The water jacket of a fan motor is closed at each end by a ring, to which an end piece of the motor is fastened. One design is to serve both ends. Measure from the ring's outer, sealing face.

- Inner barrel: 170 mm outside, ending level with the sealing face.
- Outer jacket: 224 mm inside, 230 mm outside, ending 20 mm behind the face.
- Water connections begin 29 mm behind the face.
- End piece: flat, 14 mm thick, 230 mm across, with six 9 mm holes on a 204 mm circle. It must come off for service.
- An EPDM O-ring, 180 mm inside and 3 mm thick, seals the joint against nitrogen and ammonia at up to 10 kPa.
- Water at 2 bar presses on the back.
- The fan without its impeller, about 72 kg, is hoisted by the upper end piece.

The furnaces need 80 rings a year.

The ring separates water behind it from gas in front, and must give a flat joint. It is turned in 304, to suit the water and to weld to the barrel and jacket.

The bore is 170.2 mm, a close fit on the barrel. At the back, 20 mm from the face, the outside steps from 230 to 223.8 mm. The jacket slips over this 5 mm spigot, which centres it, and rests on the step.

The O-ring's groove is 2.25 mm deep and so squeezes the ring by a quarter. Its outer wall is 186 mm across, where inside pressure pushes the ring. Face, groove and threads are cut after welding, so that heat cannot distort them.

The second ring closes the jacket, so its seam with the barrel can only be welded from the face, and must be dressed flush for the flat end piece. On a square edge, that would cut away most of the weld that keeps water out of the motor. So the bore's front edge is turned with a 3 mm bevel at 45°, and the ring 26 mm long, with 1 mm to spare at the face. The barrel's designer is asked for 1 mm more length at each end, too. Facing that off after welding leaves a weld 2 mm deep, 1.7 mm clear of the groove. The program builds the ring at its finished length, with the 2 mm of bevel that stays.

The six M8 holes are 15 mm deep in 25 mm of metal, so no water reaches the threads. Hoisting puts only 72 × 9.81 / 6 = 118 N on each screw.

The water pushes with 0.2 × π/4 × (224² − 170²) = 3.3 kN. Even the weld round the barrel alone, 534 mm long, would see just 6 N per mm.

The part in build123d (millimetres):

```python
"""Motor flange. z = 0 is the sealing face; the sleeve sits on the step at its back."""

from build123d import *

MOTOR_D = 230
MOTOR_SCREW_R = 102
MOTOR_SCREWS = 6
HOUSING_D, MOTOR_FLANGE_T, SLEEVE_T, SLEEVE_RISE = 170, 25, 3, 20
MOTOR_THREAD_L = 15
MOTOR_ORING = (180, 3)
STANDING = (Align.CENTER, Align.CENTER, Align.MIN)


def polar(angle, r=0, z=0, v=0):
    """At radius r and height z, v to the side, with x pointing outward."""
    return Rot(0, 0, angle) * Pos(r, v, z)


def circle_of(count, r, z=0, start=0):
    return [polar(start + k * 360 / count, r, z) for k in range(count)]


def boss(d, z0, z1, *places, mode=Mode.ADD):
    with Locations(*[place * Pos(0, 0, z0) for place in places or [Location()]]):
        Cylinder(d / 2, z1 - z0, align=STANDING, mode=mode)


def bore(d, z0, z1, *places):
    boss(d, z0, z1, *places, mode=Mode.SUBTRACT)


def about(width, middle=0):
    return middle - width / 2, middle + width / 2


def turn(*points, mode=Mode.ADD):
    """Revolves a half section of (radius, z) points about z."""
    with BuildSketch(Plane.XZ) as half:
        Polygon(*points, align=None)
    revolve(half.sketch, Axis.Z, mode=mode)


def groove(rs, zs):
    turn((rs[0], zs[0]), (rs[1], zs[0]), (rs[1], zs[1]), (rs[0], zs[1]), mode=Mode.SUBTRACT)


def lead_in(size, *rims):
    """Chamfers round edges about z, each given as (diameter, height)."""
    rounds = edges().filter_by(GeomType.CIRCLE)
    chamfer([edge for edge in rounds for d, z in rims if abs(2 * edge.radius - d) + (edge.arc_center - Vector(0, 0, z)).length < 0.005], size)


def oring_groove(size, z):
    """Radii and heights of a face groove that squeezes the ring by a quarter; pressure from within keeps the ring on its outer wall."""
    outer = size[0] / 2 + size[1]
    return (outer - 1.4 * size[1], outer), about(1.5 * size[1], z)


spigot = MOTOR_D - 2 * SLEEVE_T - 0.2
with BuildPart() as part:
    boss(MOTOR_D, 0, SLEEVE_RISE)
    boss(spigot, 0, MOTOR_FLANGE_T)
    bore(HOUSING_D + 0.2, 0, MOTOR_FLANGE_T)
    lead_in(1, (spigot, MOTOR_FLANGE_T), (HOUSING_D + 0.2, MOTOR_FLANGE_T))
    lead_in(2, (HOUSING_D + 0.2, 0))  # weld bevel: turned as 3 on a ring 1 longer, which is faced off after welding
    groove(*oring_groove(MOTOR_ORING, 0))
    bore(8, 0, MOTOR_THREAD_L, *circle_of(MOTOR_SCREWS, MOTOR_SCREW_R))

result = part.part
```
